Carries and drives both wheels of a 93 kg snow blower. Distances are from the machine's middle.

- Bushes: bore 20.05 mm, from 130 to 142.5 mm on each side.
- Drive gear: bore 20.05 mm; pitch diameter 112 mm, with its teeth from 104 to 116 mm on the left, driven from the front; its boss lies from 92 to 104 mm on the left and is pinned at 98 mm with a 6 mm spring pin.
- Wheels: hub tubes of 20.5 mm bore, from 143 to 294 mm, each held and driven by a removable 6 mm pin at 284 mm. Tyre centres are at 240 mm; the tyres are 356 mm across.
- Nothing may stand out beyond 305 mm.
- Torque: 80 N m, which may all go to one wheel.
- Load: 600 N on each wheel when the operator leans on the bars and lifts the bucket.
- Slides in from the side through bushes and gear.
- Salt water; 20,000 a year.

The weakest place is the gear's pin hole. The wheels' load bends the axle evenly between the bushes: 600 N x 104 mm = 62 N m. Driving adds to that. The gear's tooth force, 80 N m / 56 mm = 1430 N and 520 N of radial thrust, adds 31 N m upright and 16 N m level at the hole. The push on the left tyre, 80 N m / 178 mm = 450 N, adds 40 N m level. So 93 N m upright and 56 N m level make about 109 N m. A 6 mm hole cuts the section modulus of a 20 mm bar roughly in half, so bending reaches about 285 MPa there. With 68 MPa of torsion this combines to about 310 MPa. Mild steel with a yield point of 235 MPa would stay bent, so the axle is C45. It must be ordered cold drawn, with a yield point of at least 400 MPa; normalised C45, at about 305 MPa, isn't enough. That settles a single heave, not the axle's life: it turns, so the bending reverses with every turn, and the hole's edge about doubles it to 570 MPa. Cold-drawn C45 endures about 300 MPa without end, and 570 MPa for a few thousand turns at most. Full load comes only in short spells, but an endurance run with bucket lifts at full torque must still show that the hole doesn't crack.

It is one plain bar, 592 mm long, sawn and ground to 19.95 mm over its whole length. That gives 0.1 mm of play in bushes and gear, and the axle can go in from either side. Each end tapers by 1 mm over 3 mm, to find the bores without scraping them.

Three parallel cross holes do the rest: 6 mm for the gear's spring pin and 6.2 mm for each wheel's pin, so that those pull out by hand. Their edges are deburred. The bar is blackened, which keeps its ground size; the salt calls for grease under the hubs.

The model, in CadQuery:

```python
"""Axle."""

import cadquery as cq

SIDES = (1, -1)  # the operator's left, then his right
PIN_HOLE = 6.2
SHAFT = 19.95
AXLE_PIN = 284
GEAR_X = 104

AXLE_HALF = 296


def shaft_end(half):
    """A lead-in for bushes, gear and hubs."""
    return [(SHAFT / 2 - 1, half), (SHAFT / 2, half - 3)]


def plain_shaft(half):
    end = shaft_end(half)
    profile = [(0, half), *end, *((r, -z) for r, z in end[::-1]), (0, -half)]
    return cq.Workplane("XZ").polyline(profile).close().revolve(360, (0, 0, 0), (0, 1, 0))


AXLE_GEAR_PIN = -6

gear_pin_hole = (
    cq.Workplane("XZ")
    .center(0, GEAR_X + AXLE_GEAR_PIN)
    .circle(6 / 2)
    .extrude(SHAFT, both=True)
)
end_pin_holes = (
    cq.Workplane("XZ")
    .pushPoints([(0, s * AXLE_PIN) for s in SIDES])
    .circle(PIN_HOLE / 2)
    .extrude(SHAFT, both=True)
)

axle = plain_shaft(AXLE_HALF).cut(gear_pin_hole).cut(end_pin_holes)

result = axle
```
